At a robot's elbow, the open end of the upper arm's hub must be closed against dust. The hub's face is 360 mm across, with an opening of 312 and eight M6 threads on a 338 circle. The wrist's cables cross here from the fixed elbow to the moving arm, so they need a clip on the joint's axis: its M6 screw stands 27 mm off the axis, on a seat 70 above the hub's face. Two neighbouring cover screws also hold a flat hose bracket, whose inner edge follows a radius of 161. The arm swings through 125°, and its weight loads a motor with little in reserve. One per robot, 600 a year.

Low weight and a tall clip seat on a shallow lid suit a casting. A356 aluminium is sand-cast round a core with walls of about 6 mm; its joint face is then turned and the holes are drilled in a jig.

The rim is 10 mm thick and flat from radius 160 outward, so the hose bracket lies on it beside the dome. The dome rises to 26, and a raised hood to 64.

The clip's boss stands up to 70 at 27 mm from the axis, which puts the cable loop on the axis itself: the cables lie across it and bend there as the arm swings, but their span does not change. The boss is hollow below a 12 mm crown that holds the thread; a solid one would shrink and leave pores. The cover also has two recesses and further bosses. Two of these, on the hood, are left undrilled: no screw goes there, and the hole for an M6 thread, 16 deep through 12 mm of metal, would let dust into the hub. The clip's own hole does run through, but its screw closes it.

CAD program (build123d, mm):

```python
"""Hub cover."""

import functools
import math
from typing import NamedTuple
from build123d import *

STOCK = 3
DRAFT = 1.5
LEAD = 0.8
PITCH = {3: 0.5, 4: 0.7, 5: 0.8, 6: 1, 8: 1.25, 10: 1.5, 12: 1.75, 16: 2, 20: 2.5, 24: 3}
TAP_DRILL = {4: 3.3, 5: 4.2, 6: 5, 8: 6.8, 10: 8.5, 12: 10.2, 16: 14, 24: 21}
CLEARANCE = {3: 3.4, 4: 4.5, 5: 5.5, 6: 6.6, 8: 9, 10: 11, 12: 13.5, 16: 17.5, 20: 22}
NZ = (0, 0, -1)


def polar(r, angle, x=0, y=0):
    return x + r * math.cos(math.radians(angle)), y + r * math.sin(math.radians(angle))


def ring(count, pcd, x=0, y=0, start=None):
    """Points on a pitch circle, half a step off the X axis unless start says otherwise."""
    first = 180 / count if start is None else start
    return [polar(pcd / 2, first + 360 * k / count, x, y) for k in range(count)]


def belt(circles, grow=0.0, z=0.0):
    """Lines and arcs laid anticlockwise round circles (x, y, r); a negative r is a hollow corner."""
    circles = [(Vector(x, y, z), r + grow) for x, y, r in circles]
    if len(circles) == 1:
        return Wire([Edge.make_circle(circles[0][1], Plane(circles[0][0]))])
    pairs = list(zip(circles, circles[1:] + circles[:1]))
    ways = [math.atan2((b - a).Y, (b - a).X) + math.asin((ra - rb) / (b - a).length) for (a, ra), (b, rb) in pairs]
    touch = lambda centre, r, way: centre + Vector(math.sin(way), -math.cos(way)) * r
    edges = []
    for k, ((a, ra), (b, rb)) in enumerate(pairs):
        turn = (ways[k] - ways[k - 1]) % math.tau - (math.tau if ra < 0 else 0)
        edges.append(Edge.make_three_point_arc(*(touch(a, ra, ways[k - 1] + turn * f) for f in (0, 0.5, 1))))
        edges.append(Edge.make_line(touch(a, ra, ways[k]), touch(b, rb, ways[k])))
    return Wire(edges)


def lump(circles, low, high, edge=0, parting=0, draft=DRAFT, grow=0, bevel=0):
    """A cast body on that outline, which holds at the parting and drafts away from it; a negative draft gives a window. Its rims are rounded by edge, or bevelled."""
    levels = sorted({low, high, min(max(parting, low), high)})
    slope = math.tan(math.radians(draft))
    with BuildPart() as cast:
        loft([Face(belt(circles, grow - slope * abs(z - parting), z)) for z in levels], ruled=True)
        rims = [z for z in (low, high) if z != parting and (z - parting) * (z - (low + high) / 2) > 0]
        rim = [e for e in cast.edges() if any(abs(e.position_at(0.3).Z - z) < 1e-4 for z in rims)]
        if edge:
            fillet(rim, edge)
        if bevel:
            chamfer(rim, bevel)
    return cast.part


def pocket(circles, floor, mouth, edge=4, draft=2):
    """A cast pocket that widens from its floor to its mouth."""
    return lump(circles, min(floor, mouth), max(floor, mouth), edge, mouth, draft)


def chamfered(points):
    """A turned profile (r, z); a third size chamfers that corner."""
    out = []
    for before, here, after in zip(points[-1:] + points[:-1], points, points[1:] + points[:1]):
        if len(here) == 2:
            out.append(here)
            continue
        for r, z, *_ in (before, after):
            share = here[2] / math.hypot(r - here[0], z - here[1])
            out.append((here[0] + (r - here[0]) * share, here[1] + (z - here[1]) * share))
    return out


def half_section(points):
    """The sketch that is revolved about Z."""
    return Face(Wire.make_polygon([(r, 0, z) for r, z in chamfered(points)]))


def turned(points, x=0, y=0, z=0):
    return Pos(x, y, z) * Solid.revolve(half_section(points), 360, Axis.Z)


class Seat(NamedTuple):
    """A milled round face or bore: the middle of its floor, the way it looks, its diameter and depth, what is open inside it."""
    name: str
    at: tuple
    way: tuple
    d: float
    deep: float
    open_d: float = 0
    lead: bool = False  # a lead-in chamfer at the mouth
    spigot: bool = False  # open_d is left standing
    fit: bool = False  # a pilot whose lead-in is cast

    def cutter(self):
        r, inner = self.d / 2, self.open_d / 2 * self.spigot
        mouth = [(r, self.deep - LEAD), (r + LEAD, self.deep), (r + LEAD, self.deep + 0.5), (inner, self.deep + 0.5)] if self.lead else [(r, self.deep), (inner, self.deep)]
        return Plane(self.at, z_dir=self.way) * turned([(inner, 0), (r, 0), *mouth])


class Bore(NamedTuple):
    """A drilled hole: where it starts, the way in, the drill and its depth; a thread, a reamed size or a flat bottom."""
    at: tuple
    way: tuple
    d: float
    deep: float
    tap: float = 0
    tap_deep: float = 0
    pitch: float = 0
    ream: float = 0
    flat: bool = False
    sink: float = 0

    def cutter(self):
        r = (self.ream or self.d) / 2
        wide = self.tap / 2 or r
        mouth = [(self.sink / 2, -0.5), (self.sink / 2, 0), (wide, self.sink / 2 - wide)] if self.sink else [(wide, -0.5)]
        thread = [(wide, self.tap_deep), (r, self.tap_deep)] if self.tap else []
        point = 0 if self.flat else 0.3 * self.d
        return Plane(self.at, z_dir=self.way) * turned([(0, -0.5), *mouth, *thread, (r, self.deep), *[(self.d / 2, self.deep)] * bool(self.ream), (0, self.deep + point)])


def spots(points, level, way):
    """Points of a pattern in the plane square to way."""
    return [(level, a, b) if way[0] else (a, level, b) if way[1] else (a, b, level) for a, b in points]


def tapped(points, level, way, size, deep):
    return [Bore(at, way, TAP_DRILL[size], deep + 2 * PITCH[size], size, deep) for at in spots(points, level, way)]


def drilled(points, level, way, d, deep):
    return [Bore(at, way, d, deep) for at in spots(points, level, way)]


def machine(*features):
    """Cuts seats, pads and holes from the part that is being built."""
    for group in features:
        add([feature.cutter() for feature in group], mode=Mode.SUBTRACT)


COVER_R = 180
COVER_BOLTS = ring(8, 338)
COVER_RIM, COVER_HIGH, COVER_WALL, HOOD_HIGH = 10, 26, 6, 64
COVER_HOOD = [(-85, 62, 28), (10, 62, 28), (42, 105, 28), (-62, 108, 28)]
COVER_DIMPLES = [(70, -66, 46), (-45, -98, 32)]
HOOD_BOSSES, HOOD_BOSS_TOP, DIMPLE_BOSS = [(0, 100, 20), (-66, 82, 13)], HOOD_HIGH + 6, (84, -74, 15)
AXIS_BOSS, RIM_BOSS = (0, 27, 15), (-112, -66, 15)  # the first carries the clip that holds the wrist's cables on the joint's axis
DIMPLE_BOSS_TOP, RIM_BOSS_TOP = 16, COVER_HIGH + 8


@functools.cache
def hub_cover_blank():
    with BuildPart() as blank:
        add(turned([(0, -STOCK), (COVER_R, -STOCK), (COVER_R - 0.5, COVER_RIM, 2), (160, COVER_RIM), (150, COVER_HIGH, 4), (0, COVER_HIGH)]))
        add(lump(COVER_HOOD, 20, HOOD_HIGH, 10, 20, 6))
        add([lump([boss], HOOD_HIGH - 5, HOOD_BOSS_TOP, 3, HOOD_HIGH - 5, 6) for boss in HOOD_BOSSES])
        add([pocket([dimple], 1 + COVER_WALL, COVER_HIGH + 1, 4, 12) for dimple in COVER_DIMPLES], mode=Mode.SUBTRACT)
        add([lump([DIMPLE_BOSS], COVER_WALL, DIMPLE_BOSS_TOP, 3, COVER_WALL, 6), lump([RIM_BOSS], 20, RIM_BOSS_TOP, 3, 20, 6), lump([AXIS_BOSS], 20, HOOD_BOSS_TOP, 3, 20, 3)])
    return blank.part


def hub_cover_room():
    with BuildPart() as room:
        add(turned([(0, -STOCK - 1), (155, -STOCK - 1), (145, COVER_HIGH - COVER_WALL, 3), (0, COVER_HIGH - COVER_WALL)]))
        add(lump(COVER_HOOD, 15, HOOD_HIGH - COVER_WALL, 5, 20, 6, -COVER_WALL))
        add([lump([dimple], 1, 30, 5, 30, 12, COVER_WALL + 1) for dimple in COVER_DIMPLES], mode=Mode.SUBTRACT)
        for boss, low, top in ((AXIS_BOSS, 15, HOOD_HIGH), (RIM_BOSS, 15, RIM_BOSS_TOP), (DIMPLE_BOSS, 0, DIMPLE_BOSS_TOP)):  # the bosses are hollow
            add(pocket([(*boss[:2], boss[2] - COVER_WALL)], top - COVER_WALL, low, 2, 3))
    return room.part


COVER_SEATS = [Seat("joint face", (0, 0, 0), NZ, 2 * COVER_R + 6, STOCK + 1, 300)]
COVER_HOLES = drilled(COVER_BOLTS, COVER_RIM, NZ, CLEARANCE[6], COVER_RIM + STOCK + 2) + tapped([AXIS_BOSS[:2]], HOOD_BOSS_TOP, NZ, 6, 14)  # it runs through, and the clip's screw closes it; the hood's bosses have no screws and stay undrilled

with BuildPart() as cover:
    add(hub_cover_blank())
    add(hub_cover_room(), mode=Mode.SUBTRACT)
    machine(COVER_SEATS)
    chamfer(cover.faces().sort_by(Axis.Z)[0].outer_wire().edges(), LEAD)
    machine(COVER_HOLES)

result = cover.part
```
